A coating machine's hot chamber stands on this deck. Positions (x right, y rearward) are from the frame's middle; the chamber's axis is at (0, -60).

- Frame: 660 mm square, M5 threads 310 mm out on each side, at -200, 0 and 200 mm. Two cross rails, 40 mm wide, support the deck at y = -160 and 190 mm.
- Four 13 mm pegs with 25 mm shoulders, at (±50, -220) and (±50, 100), bring down 720 N together.
- Passing through: 130 mm pump flange at (80, 0); 64 mm stem cover on the axis; 78 mm arm flange at (244, 250); 20 mm cable liner at (250, 310); moving bracket at x ±60, y 140 to 160, with 10 mm cabling on its left.
- Round the axis: 22 mm gas fittings at radius 161 mm, 148°, 166°, 190° and -12°; 14 mm sensors at radius 170 mm, ±90°; 10 mm heaters at radius 170 mm, every 60° from 0°.
- A thin mirror sheet covers the top.
- Low weight; 20 yearly.

Most of this plate's work is to let things through while it carries the chamber. I laser-cut it from 6 mm 5083 aluminium, 648 mm square. With its openings it weighs about 2.25 dm³ x 2.66 = 6 kg; steel would make 18 kg.

Twelve countersunk M5 screws hold it to the frame, so that the mirror sheet can lie flat over them. The countersinks are 2.85 mm deep. They would leave only 0.15 mm of a 3 mm plate, but leave 3.15 mm here.

The pump flange and the stem cover each get a 140 mm opening. The two merge, as their centres are only 100 mm apart. Holes of 28 mm leave 3 mm round the gas fittings, and 20 mm holes leave 5 mm round the heaters.

The bracket's slot is 154 x 32 mm. It gives 6 mm on three sides and 28 mm on the left, for the cables. The arm's flange passes through a 79 mm hole to the frame below, so the arm doesn't bend the plate.

CAD program (build123d, mm):

```python
"""Load plate."""

import math
from build123d import *

ZERO = Vector(0, 0, 0)
RIGHT, BACK, UP = Vector(1, 0, 0), Vector(0, 1, 0), Vector(0, 0, 1)
FRONT = -BACK
DOWN = -UP


def both(size, middle=0):
    return middle - size, middle + size


def about(size, middle=0):
    return both(size / 2, middle)


def polar(r, angle, z=0):
    return Vector(r * math.cos(math.radians(angle)), r * math.sin(math.radians(angle)), z)


def several(value):
    return list(value) if isinstance(value, (list, tuple, range)) else [value]


def grid(xs, ys, zs=0):
    return [Vector(x, y, z) for x in several(xs) for y in several(ys) for z in several(zs)]


def spaced(count, pitch, middle=0):
    return [middle + pitch * (k - (count - 1) / 2) for k in range(count)]


def shifted(points, by):
    return [point + by for point in several(points)]


def at(point, way=UP, x=None):
    """The place of a piece whose z axis points that way."""
    x = x or (BACK if abs(way.X) > 0.999 else RIGHT - way * way.X)
    return Plane(point, x, way).location


def on(points, way=UP, x=None):
    return [at(point, way, x) for point in several(points)]


CLEAR = {3: 3.4, 4: 4.5, 5: 5.5, 6: 6.6, 8: 9, 10: 11, 12: 13.5}
WASHER = {4: (4.3, 9, 0.8), 5: (5.3, 10, 1), 6: (6.4, 12, 1.6), 8: (8.4, 16, 1.6), 12: (13, 24, 2.5)}
FOOTPRINT = 660
FRAME_TOP = 1330
TUBE = 40
CORNER = (FOOTPRINT - TUBE) / 2
DECK = 648
PLATE_T = 6
RAIL_HOLES = spaced(3, 200)
DECK_SCREWS = grid(RAIL_HOLES, both(CORNER)) + grid(both(CORNER), RAIL_HOLES)
GROMMET_HOLE, DECK_CABLE = 16, Vector(250, CORNER)
ISO63_D = 130
AXIS = Vector(0, -60)
INSULATOR_SPIGOT = (13, 6)
CHAMBER_BOLTS = grid(both(50), both(160))
PUMP_PORT = Vector(80, 60)
RIM_PORTS, LID_PORTS = [[polar(r, angle) for angle in (190, 166, 148, -12)] for r in (161, 176)]  # precursor, reactant, water, vent; in the rim, and in the lid's top
HEATER_ANGLES = range(0, 360, 60)
HEATER_R = 170
WALL_HEATERS = [polar(HEATER_R, angle) for angle in HEATER_ANGLES]
WALL_PROBE = BACK * HEATER_R
WALL_THERMOSTAT = FRONT * HEATER_R
BRACKET_W, BRACKET_T = 120, 20
LIFT = Vector(0, 186)
LIFT_LOW = 975
CARRIAGE_T = 52
ROD_OUT = 155
CARRIAGE = LIFT + UP * (LIFT_LOW + ROD_OUT + WASHER[12][2])
BRACKET = CARRIAGE + FRONT * (CARRIAGE_T / 2 + BRACKET_T)
BRACKET_SLOT = ((-BRACKET_W / 2 - 28, BRACKET_W / 2 + 6), (BRACKET.Y - 6, BRACKET.Y + BRACKET_T + 6))
SLOT_R = 8
ARM_POST = Vector(244, 250, FRAME_TOP)
SPIGOT_FLANGE_D = 78


def block(xs, ys, zs, r=0, along=Axis.Z, mode=Mode.ADD):
    """A box between limits; r rounds its edges along one axis."""
    low, high = (Vector(*[pick(limits) for limits in (xs, ys, zs)]) for pick in (min, max))
    box = Solid.make_box(*(high - low), Plane(low))
    add(box.fillet(r, box.edges().filter_by(along)) if r else box, mode=mode)


def pocket(xs, ys, zs, r=0, along=Axis.Z):
    block(xs, ys, zs, r, along, Mode.SUBTRACT)


def boss(d, length, points=ZERO, way=UP, mode=Mode.ADD):
    with Locations(*on(points, way)):
        Cylinder(d / 2, length, align=(Align.CENTER, Align.CENTER, Align.MIN), mode=mode)


def bore(d, depth, points=ZERO, way=UP):
    boss(d, depth, points, way, Mode.SUBTRACT)


def countersink(d, points, way=DOWN):
    with Locations(*on(points, way)):
        Cone(1.12 * d, d / 2, 0.62 * d, align=(Align.CENTER, Align.CENTER, Align.MIN), mode=Mode.SUBTRACT)


def deck_sheet(t):
    block(about(DECK), about(DECK), (0, t), 4)
    bore(ISO63_D + 10, t, shifted([ZERO, PUMP_PORT], AXIS))
    bore(28, t, shifted([*RIM_PORTS, WALL_PROBE, WALL_THERMOSTAT], AXIS))
    bore(20, t, shifted(WALL_HEATERS, AXIS))
    bore(INSULATOR_SPIGOT[0] + 0.4, t, shifted(CHAMBER_BOLTS, AXIS))
    bore(SPIGOT_FLANGE_D + 1, t, Vector(ARM_POST.X, ARM_POST.Y))
    bore(GROMMET_HOLE + 4.4, t, DECK_CABLE)
    pocket(*BRACKET_SLOT, (0, t), SLOT_R)


with BuildPart() as plate:
    deck_sheet(PLATE_T)
    bore(CLEAR[5], PLATE_T, DECK_SCREWS)
    countersink(5, shifted(DECK_SCREWS, UP * PLATE_T))

result = plate.part
```
